Back half of a fan's neck, which encloses the mains switch. Heights are from the neck's foot, depths back from the flat seam.

- Front half: 288 mm high, half-width 18.5 at the foot, 29 at height 108, 22 at the top. It takes 2.9 × 13 screws at (±18, 38), (0, 185) and (0, 272).
- A 25 mm pole enters 62 mm from below, its axis in the seam, and lies against the front half. It must be locked and freed by hand from behind, without opening the neck.
- Two cheeks of the front half, 4.5 thick, 11.25 either side of centre, reach 13 deep at the top.
- Switch terminals reach 4 deep at heights 85 to 141.
- A 6.2 mm cord enters low and a 5 mm motor lead high, its cores 2.3 thick side by side. Each is held by a 3.5 mm plate on two 2.9 screws, 16 apart, heads 2.4.
- Flame-retardant; 200,000 a year.

The lid is an ABS V0 moulding with a 2.2 mm shell. Deep wells sink the four screws until only 2 mm of plastic lies under their heads, so 13 mm screws reach the front half.

A bulkhead above the pole makes a blind socket and keeps hands away from live parts. At height 38 a 12 mm boss takes an M5 insert from inside, so a thumb screw draws it deeper as it presses the pole forward. Only 3 mm of wall is left behind it, a known weak spot. The bore leaves 0.2 mm behind the pole.

The cord's clamp bosses stand 14.5 deep at height 108. Plate and screw heads then stay 4.6 mm off the terminals. A 1.3 mm rib opposite leaves 5 mm for the 6.2 mm cord; the lead's rib, at 218, leaves 1.9. Both cables enter through oval holes, at 82 and 245, so they can pass aslant and bend gently. Slots 5 mm wide clear the cheeks.

CAD program (CadQuery, mm):

```python
"""Housing lid. The back of the neck: x across, y up from its foot, z back from the seam."""

from math import radians, tan
import cadquery as cq

WALL = 2  # under the heads of the lid's screws
PILOT, CLEAR = 2.3, 3.2  # holes for the 2.9 tapping screws
DRAFT = 0.55  # degrees, on the clamp screws' pilot holes
INNER_D = 25
HOUSING_L = 288
SHELL = 2.2
SECTIONS = [(18.5, 18), (24, 23.5), (27.5, 27), (29, 28.5), (28.5, 28), (26, 25), (23.5, 23), (22.5, 22), (22, 21.5)]  # half width and depth, at even steps
THUMB_Y = 38
INSERT_Z = 13.5
INSERT_D = 6
INSERT_L = 6
SOCKET_L, SOCKET_PLAY, BULKHEAD = 62, 0.2, 1.5
SADDLES = (THUMB_Y, SOCKET_L - 5)
LID_SCREWS = [(-18, THUMB_Y), (18, THUMB_Y), (0, 185), (0, 272)]
CORD_D = 6.2
LEAD_D = 5
CORD_Y = 82
LEAD_Y = 245
CLAMP_SPAN = 16
CLAMPS = (108, 14.5), (218, 9)  # of the cord and the motor's leads: height and depth in the lid
CLAMP_GAPS = 5, 1.9  # the four leads lie side by side in their sleeve, 2.3 thick
TONGUE_W = 18
CHEEK_T = 4.5
CHEEK_R = 13


def post(d, z0, z1, draft=0.0):
    """A round post or hole, d across at z0, which narrows toward z1 by its draft."""
    r1 = d / 2 - abs(z1 - z0) * tan(radians(draft))
    return (
        cq.Workplane("XZ")
        .polyline([(0, z0), (d / 2, z0), (r1, z1), (0, z1)])
        .close()
        .revolve(360, (0, 0), (0, 1))
    )


def placed(shape, points):
    """Copies of a shape at the given points."""
    return cq.Workplane("XY").pushPoints(points).eachpoint(shape.val())


def housing_body(inset=0.0):
    """Half of the neck, or the room that lies inset inside it; its ends lean for draft."""
    wires, last = [], len(SECTIONS) - 1
    for k, (w, d) in enumerate(SECTIONS):
        w, d, end = w - inset, d - inset, (k == 0) - (k == last)
        poles = [(w, 0), (0.98 * w, 0.9 * d), (0.6 * w, 1.15 * d), (-0.6 * w, 1.15 * d), (-0.98 * w, 0.9 * d), (-w, 0)]
        poles = [cq.Vector(x, HOUSING_L * k / last + end * (inset + z * tan(radians(1))), z) for x, z in poles]
        wires.append(cq.Wire.assembleEdges([cq.Edge.makeBezier(poles), cq.Edge.makeLine(poles[-1], poles[0])]))
    return cq.Workplane(obj=cq.Solid.makeLoft(wires))


def half_shell(inside, side):
    """The front (side 1) or back half of the neck, with the given bosses inside. Saddles and a bulkhead make a blind socket for the inner pole, which lies in the front saddles."""
    saddles = (
        cq.Workplane("XY")
        .pushPoints([(0, y) for y in SADDLES])
        .rect(70, 1.3)
        .extrude(30, taper=-0.6)
    )
    bulkhead = (
        cq.Workplane("XY")
        .center(0, SOCKET_L + BULKHEAD / 2 + INNER_D / 2 * tan(radians(0.6)))
        .rect(70, BULKHEAD)
        .extrude(30, taper=-0.6)
    )
    room = housing_body(SHELL).cut(saddles).cut(bulkhead).cut(inside)
    socket = (
        cq.Workplane("XZ")
        .center(0, -side * SOCKET_PLAY / 2)
        .circle((INNER_D + SOCKET_PLAY) / 2)
        .extrude(2 - SOCKET_L)
    )
    return housing_body().cut(room).cut(socket)


def cheek_slots():
    """The openings in the lid's top for the cheeks."""
    x = (TONGUE_W + CHEEK_T) / 2
    return (
        cq.Workplane("XY")
        .pushPoints([(-x, HOUSING_L), (x, HOUSING_L)])
        .rect(CHEEK_T + 0.5, 2 * SHELL + 2)
        .extrude(CHEEK_R + 0.3, taper=0.6)
    )


bosses = [(s * CLAMP_SPAN / 2, y, z) for y, z in CLAMPS for s in (-1, 1)]
inside = (
    placed(post(9.2, 0, 30, -0.6), LID_SCREWS)
    .union(placed(post(6, 0, 16, -1), bosses))
    .union(placed(post(2 * INSERT_D, INSERT_Z, 30, -1), [(0, THUMB_Y)]))
)
for (y, z), gap in zip(CLAMPS, CLAMP_GAPS):  # the cables are pinched on these ribs
    inside = inside.union(
        cq.Workplane("XY", origin=(0, y, z + gap)).rect(CLAMP_SPAN, 1.3).extrude(14, taper=-0.6)
    )

lid = (
    half_shell(inside, -1)
    # the M5 insert goes in from inside, so that the screw draws it deeper
    .cut(placed(post(INSERT_D, 0, INSERT_Z + INSERT_L + 1), [(0, THUMB_Y)]))
    .cut(placed(post(5.3, INSERT_Z, 30), [(0, THUMB_Y)]))
    .cut(placed(post(6.2, WALL, 30, -0.6), LID_SCREWS))
    .cut(placed(post(CLEAR, 0, WALL), LID_SCREWS))
    .cut(placed(post(PILOT, 0, 10.5, DRAFT), bosses))
)
for y, d in ((CORD_Y, CORD_D), (LEAD_Y, LEAD_D)):  # oval, so that the cables pass aslant and bend gently
    lid = lid.cut(cq.Workplane("XY", origin=(0, y, 15)).slot2D(d + 4, d + 1.5, 90).extrude(15))
lid = lid.cut(cheek_slots())

result = lid
```
